Four hinged booms meet at the top of a satellite's tower, with a mast above them. They need a common block to bolt to. Heights start at the block's underside.

- Four hinge forks, 90 degrees apart. Their flat backs stand 30 mm from the axis, are 28 mm wide and reach from 8 to 73 mm high.
- Each fork has M4 screws at 18 and 68 mm and 3 mm locating pins at 27 and 61 mm.
- Below: a plate with four M4 screws on a 42 mm square.
- Above: the mast's foot, which is glued in, with a 15.9 mm spigot 20 mm long and a 3 mm pin 11.5 mm off the axis, toward one of the forks.
- Sensor leads pass down the middle.
- A boom reaching its stop may load its fork with 17 N m.
- Quantity: one a year.

Four flat backs, each 30 mm from the axis, describe a 60 mm square bar. I saw the column from 6061-T6 bar of that size and face only the ends, so the forks bolt to the bar's own sides. It is 76 mm high, 3 mm more than the forks need.

A 16 mm bore runs right through. Its top centres the mast's spigot, and the rest is the way for the leads.

The fork's screws are 50 mm apart, so 17 N m pulls one with about 340 N. The M4 threads are 11.5 mm deep, nearly three diameters, which suits aluminium. They end short of the bore, and the top ones also clear the mast's pin hole. The spring pins fix each fork's angle, so the screws only clamp. All side holes are drilled in one jig, to keep the four booms at the same height.

CAD program (FreeCAD, mm):

```python
"""Hinge column."""

import FreeCAD as App
import Part
from FreeCAD import Vector
from math import cos, radians, sin, tan

HALF = 280
QUARTERS = (0, 90, 180, 270)
DOWEL_D, DOWEL_LENGTH = 3, 12  # the spring pins that clock hinges and mast
LEG_RISE = 220
HEAD_Z = HALF + LEG_RISE
HEAD_T = 6
COLUMN_SIDE, COLUMN_H, COLUMN_SCREW_PITCH = 60, 76, 42
MAST_SPIGOT_D = 16
MAST_DOWEL_R = 11.5
FORK_SCREWS_Y = (24, -26)
FORK_DOWELS_Y = (17, -17)
UPPER_PIN_Z = 550
PITCH = {2: 0.4, 3: 0.5, 4: 0.7, 5: 0.8, 6: 1, 8: 1.25}
UP, DOWN = Vector(0, 0, 1), Vector(0, 0, -1)


class Bore:
    """A drilled, reamed or tapped hole. Its depth is that of the full diameter, or of the thread."""

    def __init__(self, at, along, d, depth, blind=False, pitch=0):
        self.at = at
        self.along = along
        self.d = d
        self.depth = depth
        self.blind = blind
        self.pitch = pitch

    @property
    def drilled_depth(self):
        return self.depth + 3 * self.pitch * self.blind


def polar(radius, angle):
    return radius * cos(radians(angle)), radius * sin(radians(angle))


def grid(x_pitch, y_pitch):
    return [(sx * x_pitch / 2, sy * y_pitch / 2) for sx in (-1, 1) for sy in (-1, 1)]


def tapped(at, along, m, depth, blind=False):
    return Bore(at, along, m, depth, blind, PITCH[m])


def dowel_hole(at, along, depth=DOWEL_LENGTH / 2 + 0.5, blind=True):
    return Bore(at, along, DOWEL_D, depth, blind)


def radial(radius, azimuth, z):
    """Mouth and direction of a level hole that points at the z axis and starts at this radius."""
    return Vector(*polar(radius, azimuth), z), Vector(*polar(-1, azimuth), 0)


def drill_point(d):
    return d / 2 / tan(radians(59))


def drill(part, bores):
    """Cuts holes into the part; a blind one ends in the drill's 118 degree point."""
    cutters = []
    for b in bores:
        core, end = (b.d - b.pitch) / 2, b.drilled_depth
        cutters.append(Part.makeCylinder(b.d / 2, b.depth, b.at, b.along))
        if end > b.depth:
            cutters.append(Part.makeCylinder(core, end - b.depth, b.at + b.along * b.depth, b.along))
        if b.blind:
            cutters.append(Part.makeCone(core, 0, drill_point(2 * core), b.at + b.along * end, b.along))
    return part.cut(cutters)


COLUMN_Z = HEAD_Z + HEAD_T
COLUMN_GRID = grid(COLUMN_SCREW_PITCH, COLUMN_SCREW_PITCH)
COLUMN_HOLES = [
    Bore(Vector(0, 0, COLUMN_H), DOWN, MAST_SPIGOT_D, COLUMN_H),
    dowel_hole(Vector(0, MAST_DOWEL_R, COLUMN_H), DOWN),
    *[tapped(Vector(x, y, 0), UP, 4, 11.5, True) for x, y in COLUMN_GRID],
    *[tapped(*radial(COLUMN_SIDE / 2, a, UPPER_PIN_Z - COLUMN_Z + y), 4, 11.5, True) for a in QUARTERS for y in FORK_SCREWS_Y],
    *[dowel_hole(*radial(COLUMN_SIDE / 2, a, UPPER_PIN_Z - COLUMN_Z + y)) for a in QUARTERS for y in FORK_DOWELS_Y],
]

column = Part.makeBox(COLUMN_SIDE, COLUMN_SIDE, COLUMN_H, Vector(-COLUMN_SIDE / 2, -COLUMN_SIDE / 2, 0))
column = drill(column, COLUMN_HOLES)

result = column
Part.show(result)
```
